A care robot's touch screen hangs on two friction pivots, and this part carries them from the robot's central column. Take as datum the middle of the column's 40 mm wide front face, which has an 8 mm slot for M6 slot nuts: the pivots' seats face outward at 90 mm to each side, 109.6 mm forward and 50 mm up, each with an M5 thread, and a second M5 thread for a stop screw lies 111 mm forward and 22 mm up. On the way out the part passes a cover through two openings, 18 mm wide and 58 mm high, turned 40 degrees outward and centred 88 mm to each side, 85 mm forward and 36 mm up. Residents may lean on the screen with 200 N, 146 mm ahead of the column, and the screen itself adds 14 N; 50 a year, indoors.

Both pivots must stay in line, so I make both arms and the web between them from one sheet: 4.76 mm 5052 aluminium, laser-cut and bent to a U.

The web is the hardest worked section. Each arm twists it with 107 N x 146 mm = 15.6 N m, which gives 26 MPa of shear in a web 80 mm high, and about 70 MPa if someone leans on a corner of the screen and one arm takes 290 N. That is within the alloy's strength. The bends have a 7.2 mm inner radius, as thick aluminium cracks over a sharp one.

Past the web the arms narrow to 47 mm, which leaves at least 5 mm above and below in the cover's 58 mm openings. Bending there stays below 15 MPa. Two M6 screws, 46 mm apart, hold the web to the column's slot. Clinch nuts give the pivots and stop screws steel threads.

CAD program (CadQuery, mm):

```python
"""Screen arm. Bolted to the column; its two arms reach out through the cover.

The origin is on the floor in the column's axis, z is up and the front faces -y; the brief's datum lies at (0, -20, 908).
"""

import cadquery as cq

PLATE_T = 4.76
PLATE_R = 7.2  # inner radius of bends in the thick aluminium
CLEAR = {3: 3.4, 4: 4.5, 5: 5.5, 6: 6.6, 8: 9, 10: 11}  # clearance holes
CLINCH = {4: (5.4, 7.9), 5: (6.4, 8.7)}  # clinch nuts: hole, body
COLUMN = 40
SCREEN_Y = -166
SCREEN_Z = 875
SCREEN_LEAN = 3
HINGE = (32, 85)
HINGE_X = 90
HINGE_ARC = 28
ARM_Z, ARM_WEB_H, ARM_SCREWS = 908, 80, 46


def on_glass(y, z):
    """The y and z, in the part's frame, of a place on the leaning screen."""
    return (GLASS * cq.Location((0, y, z))).toTuple()[0][1:]


GLASS = cq.Location((0, SCREEN_Y, SCREEN_Z), (1, 0, 0), -SCREEN_LEAN)
HINGE_AT, HINGE_STOP_AT = on_glass(*HINGE), on_glass(HINGE[0], HINGE[1] - HINGE_ARC)

back, low, high = -COLUMN / 2, ARM_Z - ARM_WEB_H / 2, ARM_Z + ARM_WEB_H / 2
top, under, nose = HINGE_AT[1] + 10, HINGE_STOP_AT[1] - 9, HINGE_AT[0] - 11
side = [(0, low), (0, high), (-34, high), (-55, top), (nose + 5, top), (nose, top - 5), (nose, under + 5), (nose + 5, under), (-80, under), (-34, low)]

start = cq.Workplane("XY", origin=(0, nose - 5, low))
length = back - (nose - 5)
inside = (
    start.box(2 * (HINGE_X - PLATE_T), length - PLATE_T, top - low, centered=(True, False, False))
    .edges("|Z and >Y")
    .fillet(PLATE_R)
)
arm = (
    start.box(2 * HINGE_X, length, top - low, centered=(True, False, False))
    .edges("|Z and >Y")
    .fillet(PLATE_R + PLATE_T)
    .cut(inside)
    .intersect(cq.Workplane("YZ").polyline(side).close().extrude(2 * HINGE_X, both=True))
)

bolts = (
    cq.Workplane("XZ", origin=(0, back, ARM_Z))
    .pushPoints([(0, -ARM_SCREWS / 2), (0, ARM_SCREWS / 2)])
    .circle(CLEAR[6] / 2)
    .extrude(PLATE_T)
)
hinges = (
    cq.Workplane("YZ")
    .pushPoints([HINGE_AT, HINGE_STOP_AT])
    .circle(CLINCH[5][0] / 2)
    .extrude(HINGE_X, both=True)
)

result = arm.cut(bolts).cut(hinges)
```
